Steel gear pins in a small servo end in moulded nylon housings. Design the insert that supports a pin end there; three places use it, so 90,000 a year.

Count from the socket's floor. The socket is round, 3.97 mm across and 1.2 mm deep, with a 0.15 mm lead-in at its mouth. The pin is ground to 1.995 mm and must slip in by hand. In the worst place its straight part begins 0.5 mm from the floor, and it pushes sideways with 90 N when the servo stalls. A gear's end face turns against the insert, 1.5 mm from the floor, and must not rub on the nylon. The face is steel in two of the places and anodised aluminium in the third.

The gearbox is greased and sealed against dust. The insert mustn't turn or creep out.

The pin alone, even in a hole with no lead-in, would press the nylon with 90 / (2 x 0.7) = 64 MPa. A ring of 4 mm outside diameter bears on 0.9 mm of the socket's depth, between its own 0.15 mm chamfer at the floor and the lead-in at the mouth. It cuts that to 90 / (4 x 0.9) = 25 MPa, which is the main reason for having one.

It is turned from free-cutting brass bar, a quick job on a bar lathe, and brass runs well against a greased steel gear. The anodised gear's hard skin is less kind to brass, but these are spur gears, which put next to no thrust on the insert. The outside is knurled to a mean diameter of 4.00 mm and pressed 0.03 mm into the socket, so it can't turn.

At 1.5 mm long it stands 0.3 mm out of the socket, and the gear runs on brass. The bore is reamed to 2.00 mm, 0.005 over the pin. Both mouths have a 0.3 mm lead-in, because the pins are entered blind when the housing closes.

That leaves 0.7 mm of straight contact in the worst place: 90 / (2 x 0.7) = 64 MPa, well within what brass bears.

CAD program (CadQuery, mm):

```python
"""Bush."""

import cadquery as cq

ENTRY = 0.3
BORE_D = 2
LEAD_IN = 0.15
BUSH_D = 4
BUSH_L = 1.5

bush = (
    cq.Workplane("XY")
    .circle(BUSH_D / 2)
    .extrude(BUSH_L)
    .edges("%CIRCLE")
    .chamfer(LEAD_IN)
)

# A through hole with a lead-in at each mouth.
bush = (
    bush.faces(">Z")
    .workplane()
    .hole(BORE_D)
    .edges(cq.selectors.RadiusNthSelector(0))
    .chamfer(ENTRY)
)

result = bush
```
